The front of a shallow drawer, 40 a year, has to pass for the cornice of a cherry chest, with no handle: it is pulled by its key with up to 150 N. From its inner face and runner level, the case's side friezes and an 18 mm rail under the drawer end 14 mm ahead; the friezes' outer faces stand at ±560 mm from 18 mm below zero to 40 mm above, then sweep out by 46 mm on an 80 mm radius up to 112 mm, under a top whose underside is at 122 mm and which projects 69 mm. The 14 mm drawer sides, 104 mm high with outer faces at ±534.25 mm, have three 12 mm dovetails each, the bottom has a 6 mm tongue with its top at 21 mm, and the lock has a 50 x 10 mm case and a pin 65 mm below its lip. A round brass escutcheon covers the keyhole; it leans 10° with the cove and is held by two 1.4 x 16 mm nails, 43 mm apart, which enter the wood about 7 mm below the pin's axis.

To pass for a cornice, the front repeats the friezes' profile and carries it round both ends, so the joints with the case fall at the corners. It is solid cherry, since a veneer would have to follow the cove in two directions. A ball cutter routes the cove from a blank of about 1,212 x 135 x 68 mm.

The rear is stepped. A 14 mm thick part fits between the friezes and holds the groove and the dovetail sockets. In front of it an 8 mm lip laps the friezes and the rail, and so also stops the drawer when it shuts. The lip ends 2 mm above the rail's lower edge, and the front stays 3 mm below the top for swelling.

At the foot the front is 22 mm thick, so the 10.2 mm lock mortise leaves 11.8 mm of wood to carry the pull on the key.

The model, in CadQuery:

```python
"""Frieze front."""

from math import cos, radians, sin, sqrt, tan
import cadquery as cq

CASE_X = 560
SIDE_T = 25
FRIEZE_H, FLARE, COVE_R, COVE_LIP = 140, 46, 80, 10
INSIDE_X = CASE_X - SIDE_T
COVE_Z = FRIEZE_H - COVE_LIP - sqrt(COVE_R**2 - (COVE_R - FLARE) ** 2)
FIT = 0.2
CORNER_R = 4.5
FRAME_T = 18
HANDS = (-1, 1)
GAP = 2
FRONT_LIP = 8
SHALLOW_H = 104
FRONT_T = 22
PLAY = 1.5
HEADROOM = 3
FLOOR_Z = 21
TONGUE = 6
GROOVE_IN = 6
GROOVE = (FLOOR_Z - TONGUE, FLOOR_Z + FIT)
TAIL_L, TAIL_T, PIN_W, PIN_EDGE, SLOPE, TAIL_R = 12, 12, 15, 3, 14, 7.5  # routed half-blind dovetails
TAILS = 3
SHALLOW_X = INSIDE_X - PLAY / 2
FRIEZE_TOP = FRIEZE_H - FRAME_T - HEADROOM
BOSS_H = 5.5
KEYHOLE_D = 7
KEY_UP = 8
NAIL_X = 21.5
LEAN = 10
LEAN_OUT = 3.5
NAIL_PILOT, NAIL_DEEP, SADDLE_H = 1, 12, 2.5
LOCK_W = 50
LOCK_T = 10
LOCK_X = 11
SHALLOW_BACKSET = 65
PLATE_W, PLATE_T, PLATE_DOWN, LOCK_DOWN, LIP_R = 72, 2, 24, 20, 1.8
KEYWAY_W = 5
KEYWAY_DOWN = 12
SCREW_SPAN, SCREW_EDGE, PILOT_D, PILOT_DEEP = 62, 14, 2, 17
SHALLOW_KEY_Z = FRIEZE_TOP - SHALLOW_BACKSET
COVE_SEAT = cq.Plane(
    origin=(0, -FRONT_T - LEAN_OUT, SHALLOW_KEY_Z - KEY_UP * cos(radians(LEAN)) + BOSS_H / 2 * sin(radians(LEAN))),
    xDir=(1, 0, 0),
    normal=(0, -cos(radians(LEAN)), -sin(radians(LEAN))),
)
COVE_PLANE = cq.Plane(origin=(0, -FRONT_T, -FRAME_T), xDir=(0, -1, 0), normal=(-1, 0, 0))


def rect(u0, u1, v0, v1, r=0):
    """A rectangle from edge to edge, as a sketch."""
    sketch = cq.Sketch().push([((u0 + u1) / 2, (v0 + v1) / 2)]).rect(abs(u1 - u0), abs(v1 - v0)).reset()
    return sketch.vertices().fillet(r).reset() if r else sketch


def cove_section(plane, thickness, below=0, above=0):
    """The frieze's section, from the foot of its outer face."""
    top = FRIEZE_H - above
    return (
        plane.moveTo(0, COVE_Z)
        .radiusArc((FLARE, FRIEZE_H - COVE_LIP), COVE_R)
        .lineTo(FLARE, top)
        .lineTo(-thickness, top)
        .lineTo(-thickness, below)
        .lineTo(0, below)
        .close()
    )


def pin_heights(height):
    """The middles of the dovetail pins, the half pins at the edges included."""
    return [PIN_EDGE + k * (height - 2 * PIN_EDGE) / TAILS for k in range(TAILS + 1)]


def tail_tips(height, play=0):
    """Lower and upper z of each tail at its tip, where it is widest; with play, of its socket's floor."""
    pins, neck = pin_heights(height), (PIN_W - play) / 2 - TAIL_L * tan(radians(SLOPE))
    return [(low + neck, high - neck) for low, high in zip(pins, pins[1:])]


def sockets(half, height):
    """The dovetail sockets at both ends, run on outward; their inner faces are rounded."""
    floors = [rect(low, high, half - TAIL_T, half + PIN_W, TAIL_R) for low, high in tail_tips(height, FIT)]
    return (
        cq.Workplane("ZX", origin=(0, -TAIL_L, 0))
        .placeSketch(*floors)
        .extrude(TAIL_L, taper=SLOPE)
        .mirror("YZ", union=True)
    )


def lock_screws(top, key_z=0):
    """The four screws of a lock's plate, as x and z."""
    return [(LOCK_X + hand * SCREW_SPAN / 2, z) for z in (key_z - PLATE_DOWN + SCREW_EDGE, top - SCREW_EDGE) for hand in HANDS]


def keyway(key_z, depth):
    """The keyhole in the wood, from the key's axis."""
    return (
        cq.Workplane("XZ", origin=(0, 0, key_z))
        .circle(KEYHOLE_D / 2)
        .extrude(depth)
        .pushPoints([(0, -KEYWAY_DOWN / 2)])
        .slot2D(KEYWAY_DOWN + KEYWAY_W, KEYWAY_W, 90)
        .extrude(depth)
    )


def lock_mortise(key_z, top):
    waste = keyway(key_z, FRONT_T + FLARE)
    for width, down, depth in ((PLATE_W, PLATE_DOWN, PLATE_T), (LOCK_W, LOCK_DOWN, LOCK_T + FIT)):
        pocket = rect(LOCK_X - width / 2 - FIT, LOCK_X + width / 2 + FIT, key_z - down - FIT, top + 2 * CORNER_R, CORNER_R)
        waste = waste.union(cq.Workplane("XZ").placeSketch(pocket).extrude(depth))
    # seat for the lip
    seat = rect(LOCK_X - PLATE_W / 2 - FIT, LOCK_X + PLATE_W / 2 + FIT, top - PLATE_T, top + PLATE_T, LIP_R)
    waste = waste.union(cq.Workplane("XZ").placeSketch(seat).extrude(LOCK_T + FIT))
    screws = cq.Workplane("XZ").pushPoints(lock_screws(top, key_z)).circle(PILOT_D / 2).extrude(PILOT_DEEP)
    return waste.union(screws)


def nail_holes(seat, below=0):
    return (
        cq.Workplane(seat)
        .workplane(offset=-below)
        .pushPoints([(hand * NAIL_X, 0) for hand in HANDS])
        .circle(NAIL_PILOT / 2)
        .extrude(NAIL_DEEP, both=True)
    )


front = cove_section(cq.Workplane(COVE_PLANE), FRONT_LIP, GAP, HEADROOM).extrude(CASE_X + FLARE, both=True)

# the cove returns round both ends
returns = (
    cove_section(cq.Workplane("XZ", origin=(CASE_X, 0, -FRAME_T)), CASE_X, GAP, HEADROOM)
    .extrude(FRONT_T + FLARE)
    .mirror("YZ", union=True)
)
front = front.intersect(returns)

front = front.union(
    cq.Workplane("XZ").placeSketch(rect(-SHALLOW_X, SHALLOW_X, 0, FRIEZE_TOP)).extrude(FRONT_T - FRONT_LIP)
)
front = front.cut(cq.Workplane("XZ").placeSketch(rect(-SHALLOW_X, SHALLOW_X, *GROOVE)).extrude(GROOVE_IN))
front = front.cut(sockets(SHALLOW_X, SHALLOW_H))
front = front.cut(lock_mortise(SHALLOW_KEY_Z, FRIEZE_TOP))
front = front.cut(nail_holes(COVE_SEAT, SADDLE_H))

result = front
```
